- Bridges the two chassis rails of a model tractor and carries the bracket for its steering column and motor.
- Datum: midway between the two rail screws, on the underside. x runs across, y to the rear.
- Rails: flat tops 4.5 mm wide at x = ±28.8, with M2.5 threads at y = 0 and 2 mm pin holes at y = −7.2. Other screws' heads, 5.2 mm in diameter, stand on the same tops at y = −12.5 and −17.9, and the plate must clear them.
- The bracket stands on top. Its foot covers x = ±10.6 and y = −17.2 to 13.8. It has 2 mm pin holes at (±8, 3.2) and M2.5 threads at (−7.3, −14) and (7.3, −7.4).
- The cowl stands on top too, over x = ±25.8 and y = −11 to 4.5. Its two lugs, 2 mm thick, reach out to x = ±31.8 and are held by the same two rail screws.
- The column's tube, 9 mm in diameter, passes through without touching. It leans back 30 degrees, and its axis is at y = 4.7 at mid-thickness.
- Load: a 30 N sideways knock, 30 mm above the plate.
- The column must return to the same place after the kit is taken apart.
- 2,000 a year.

Every interface lies in one plane, so this is a flat laser-cut blank. I take 2 mm sheet in 5052-H32.

The knock puts 30 × 30 = 900 N mm on the bracket, which the rails resist with 15.6 N at each side. At the edge of the bracket's foot that bends the plate with 284 N mm, about 20 MPa.

The leaning tube cuts the sheet in an ellipse that shifts through its thickness, 11.5 mm long in all. A slot 9.6 mm wide and 12.2 mm long clears it by about 0.3 mm all round.

Screws pass through 2.7 mm holes and only clamp. Position comes from four 2 mm spring pins, two into the bracket and two into the rails. Their holes are drilled in a jig, since a laser-cut edge is too rough for a pin fit.

Ears reach out over the rails at the screws and pins. The rear edge tapers to a rounded point behind the slot. The front edge has a shallow notch, and there are four small spare holes.

The model, in FreeCAD:

```python
"""Column plate. Origin: on the underside, between the screws into the rails."""

import math
import FreeCAD as App
import Part
from FreeCAD import Vector

SCREW_CLEAR = 2.7
RAIL_X, RAIL_W = 28.8, 5
RAIL_IN = RAIL_X - RAIL_W / 2
RAIL_TOP = 44
PLATE_Y = -84
PIN_D = 2
PLATE_PIN_Y = -91.2
RAKE = 30
STEER_Z, CROSS_Y = 24, -91.4
TUBE_D = 9
PLATE_T = 2
PIN_X, PIN_Y = 8, -80.8
BRACKET_SCREWS = ((-7.3, -98), (7.3, CROSS_Y))


def tan(degrees):
    return math.tan(math.radians(degrees))


def outline(*corners):
    """A face through (x, y) corners; a third number rounds that corner."""
    points = [Vector(c[0], c[1], 0) for c in corners]
    arcs = []
    for i, p in enumerate(points):
        r = corners[i][2]
        u = (points[i - 1] - p).normalize()
        v = (points[(i + 1) % len(points)] - p).normalize()
        half = u.getAngle(v) / 2
        reach = r / math.tan(half)
        middle = p + (u + v).normalize() * (r / math.sin(half) - r)
        arcs.append((p + u * reach, middle, p + v * reach))
    edges = []
    for i, arc in enumerate(arcs):
        edges.append(Part.LineSegment(arcs[i - 1][2], arc[0]).toShape())
        edges.append(Part.Arc(*arc).toShape())
    return Part.Face(Part.Wire(edges))


def symmetric(*corners):
    """The corners of the +x half, followed by their mirror images."""
    return [*corners, *[(-c[0], *c[1:]) for c in reversed(corners) if c[0]]]


def rect(x0, x1, y0, y1, r):
    return outline((x0, y0, r), (x1, y0, r), (x1, y1, r), (x0, y1, r))


def slot(x, y0, y1, width):
    """A face along y, with its end arcs centred on y0 and y1."""
    r = width / 2
    a, b = Vector(x + r, y0, 0), Vector(x + r, y1, 0)
    c, d = Vector(x - r, y1, 0), Vector(x - r, y0, 0)
    return Part.Face(Part.Wire([
        Part.LineSegment(a, b).toShape(),
        Part.Arc(b, Vector(x, y1 + r, 0), c).toShape(),
        Part.LineSegment(c, d).toShape(),
        Part.Arc(d, Vector(x, y0 - r, 0), a).toShape(),
    ]))


def pad(face):
    return face.extrude(Vector(0, 0, PLATE_T))


def drilled(d, *places):
    return [Part.makeCylinder(d / 2, PLATE_T + 2, Vector(x, y, -1)) for x, y in places]


PLATE_HOLES = [*drilled(PIN_D, *[(s * x, y - PLATE_Y) for s in (-1, 1) for x, y in ((PIN_X, PIN_Y), (RAIL_X, PLATE_PIN_Y))]),
               *drilled(1.5, *[(x, -15.2) for x in (-4.6, 15.9)])]


def column_plate_blank():
    passes = CROSS_Y + (RAIL_TOP + PLATE_T / 2 - STEER_Z) * tan(RAKE) - PLATE_Y
    blank = pad(outline(*symmetric((25.5, -17, 1), (25.5, -9.5, 0.5), (31.8, -9.5, 1), (31.8, 3.4, 1), (RAIL_IN, 3.4, 0.5), (RAIL_IN, 1.5, 0.5), (0, 14.6, 18))))
    return blank.cut([pad(slot(0, passes - 1.3, passes + 1.3, TUBE_D + 0.6)),
                      *drilled(2.3, (16.3, 3.2), (12.8, -2.6)),
                      pad(rect(-2.8, 14.1, -20, -14.8, 1)),
                      *drilled(SCREW_CLEAR, (-RAIL_X, 0), (RAIL_X, 0), *[(x, y - PLATE_Y) for x, y in BRACKET_SCREWS])])


plate = column_plate_blank().cut(PLATE_HOLES)

result = plate
Part.show(result)
```
